- A 3 g pouch cell lies in the belly of a toy quadcopter, under the circuit board. This part keeps it from rattling or shifting in bumps and upside-down landings.
- Datum: centre of the board's underside, z up, mm.
- Cell: 15 x 18, top face at z -2.25; the thickest cells reach z -2.05. The pouch must not be dented.
- Cell leads cross the gap at about y -8; a switch starts at y 7.3.
- During assembly the cell hangs from the board before the belly closes round it, and nothing may wait for glue to cure.
- 100,000 a year.

The gap varies with the cell, so the filler must be soft: EVA foam, from strip that is sticky on both faces. It sticks to the board and holds the cell at once, with no curing.

It is 3 mm thick in a 2.25 mm gap, squeezed by a quarter. Under the thickest cell the gap is 2.05 mm and the squeeze about a third, so it always presses and never goes solid.

The pad is 8 x 6 mm and sits in the middle, over 4 mm clear of both leads and switch. A steel-rule die cuts it from the strip. The corners have a 1 mm radius.

The model, in CadQuery:

```python
"""Foam pad, before it is squeezed. Origin: the middle of its lower face; the top, at z 3, sticks to the board's underside."""

import cadquery as cq

PAD_W, PAD_L, PAD_T, PAD_R = 8, 6, 3, 1  # foam, squeezed by a quarter

pad = (
    cq.Workplane("XY")
    .rect(PAD_W, PAD_L)
    .extrude(PAD_T)
    .edges("|Z")
    .fillet(PAD_R)
)

result = pad
```
